Hold a small mirror so that a camera looking straight down sees a part held out level in front of it. The mirror is glass, 26 mm wide, 30 mm long and 2 mm thick, silvered on its front, and will be glued. Datum: the face of an upright plate, at the height where the part's axis meets the camera's. The centre of the mirror's front lies there, 14.5 mm out from the plate, at 45 degrees, facing up and away from the plate. Two M3 screws come through the plate, 16 mm apart and 8 mm down, and reach 6 mm beyond it. Parts up to 6 mm high sweep past on nozzle tips 44 mm from the plate. Stray reflections spoil the image. The head accelerates hard. We need 600 a year.

Only one face matters: the 45 degree slope, 2 mm behind the mirror's front. If the section is constant across the width, the slope can be made in a long strip and the pieces simply sawn off, so that is how I shape it. The material is 6061, light on a moving head, and black anodised against stray light.

The slope is 33.5 mm long for the 30 mm mirror, and the block is 28 mm wide for its 26 mm, so the glass is backed all over and does not overhang. The block reaches 25.7 mm out from the plate, which leaves 12 mm to a 6 mm part.

The back is flat against the plate. It has two blind M3 threads 7 mm deep, where the block is almost 20 mm thick, so they stay well away from the glued face.

CAD program (CadQuery, mm):

```python
"""Mirror block. The plate's face is at Y = -150, with +Y out from it; Z = 0 is the height where the two axes meet, with +Z up."""

import math
import cadquery as cq

PITCH = {2.5: 0.45, 3: 0.5, 4: 0.7, 5: 0.8, 6: 1, 8: 1.25, 10: 1.5, 12: 1.75}  # ISO 261 coarse

CAMERA_Y, CAMERA_T, CAMERA = -150, 6, 29
SCREW_D, SCREW_LENGTH = 3, 12


def blind_thread(d, depth, pitches=3):
    """Tapped hole from y = 0 towards +Y, drilled so many pitches deeper."""
    core, floor = round(d - PITCH[d] + 0.01, 1) / 2, depth + pitches * PITCH[d]
    tip = floor + core * math.tan(math.radians(31))
    return (
        cq.Workplane("XY")
        .polyline([(0, 0), (d / 2, 0), (d / 2, depth), (core, depth), (core, floor), (0, tip)])
        .close()
        .revolve(360, (0, 0), (0, 1))
    )


def mirror_block_section():
    rise = CAMERA / 2 - 2 * math.sqrt(2)
    return [(CAMERA_Y, -18), (CAMERA_Y + rise + 14, -18), (CAMERA_Y + rise + 14, -14), (CAMERA_Y + 2, rise - 2), (CAMERA_Y, rise - 2)]


def make_mirror_block():
    part = cq.Workplane("YZ").polyline(mirror_block_section()).close().extrude(14, both=True)
    thread = blind_thread(SCREW_D, math.ceil(SCREW_LENGTH - CAMERA_T + 1.5 * PITCH[SCREW_D]))
    for x in (-8, 8):
        part = part.cut(thread.translate((x, CAMERA_Y, -8)))
    return part


result = make_mirror_block()
```
